We need a carrier for the ceramic ferrule of a fibre plug. It slides, sprung, inside the plug body. Take x = 0 at the adapter's latch plane, with the tip on the plus side.

The ferrule is 2.499 mm in diameter and its rear end lies at x = -3.15. The carrier rests against a wall at -0.7 that has a 2.8 mm hole. Behind the wall is a hexagonal socket, 3.6 mm across flats, which must stop it turning. After 1.5 mm of travel it must land on a rim at -5.1, 3.4 mm inside and 4.15 outside.

The spring pushes forward at x = -3.6. It is 2.15 mm inside and 3.25 outside, and gives 8 to 15 N. A hard push on the tip may reach 50 N. A 0.9 mm buffered fibre is fed in blind from behind, through a 1.6 mm hole, and glued. Our lathes cannot mill. Quantity: 800,000 a year.

With no milling, the key has to come from the stock. I turn the hub from brass C360 hexagon bar, 3.4 mm across flats, which leaves 0.1 mm a side in the socket, and nickel-plate it.

The hexagon runs from x = -0.7 to -3.6, so its rear face takes the spring and its corners reach the stop rim after 1.5 mm. They overlap the rim by 0.93 mm². A 50 N push less 15 N of spring gives 38 MPa there.

The ferrule's seat is bored 2.48 mm, a press fit, with a 0.15 mm lead-in. It ends in a shoulder at -3.15, so a push on the tip does not rely on the fit. A 1.95 mm stem, 4.4 long, keeps the spring central with 0.1 mm a side. Its 1.0 mm bore takes the buffer, and opens at the rear into a 1.55 mm funnel that catches the fibre.

The model, in CadQuery:

```python
"""Hub."""

import math

import cadquery as cq

EDGE = 0.15  # lead-in of the ferrule's seat
FERRULE_L = 10.5
TIP = 7.35
HUB_AF, HUB_FRONT, HUB_REAR, HUB_NOSE_D = 3.4, -0.7, -3.6, 3.3
SEAT_D, SEAT_END = 2.48, TIP - FERRULE_L
STEM_D, STEM_END, BUFFER_BORE, FUNNEL_D = 1.95, -8.0, 1.0, 1.55


def across(x):
    """The workplane square to the plug's axis at x."""
    return cq.Workplane("YZ", origin=(x, 0, 0))


def turned(*corners):
    """A solid round the plug's axis, from the corners (x, diameter) of its section."""
    return (
        cq.Workplane("XY")
        .polyline([(x, d / 2) for x, d in corners])
        .close()
        .revolve(360, (0, 0, 0), (1, 0, 0))
    )


hub_l = HUB_FRONT - HUB_REAR
nose = turned((HUB_FRONT, 0), (HUB_FRONT, HUB_NOSE_D), (HUB_REAR, HUB_NOSE_D + 2 * hub_l), (HUB_REAR, 0))
stem = across(HUB_REAR).circle(STEM_D / 2).extrude(STEM_END - HUB_REAR)

funnel = STEM_END + (FUNNEL_D - BUFFER_BORE) / 2
bore = turned((HUB_FRONT, 0), (HUB_FRONT, SEAT_D + EDGE), (HUB_FRONT - EDGE, SEAT_D), (SEAT_END, SEAT_D), (SEAT_END, BUFFER_BORE),
              (funnel, BUFFER_BORE), (STEM_END, FUNNEL_D), (STEM_END, 0))

hub = (
    across(HUB_FRONT)  # the hexagon keys it in the body
    .polygon(6, HUB_AF / math.cos(math.pi / 6))
    .extrude(-hub_l)
    .intersect(nose)
    .union(stem)
    .cut(bore)
)

result = hub
```
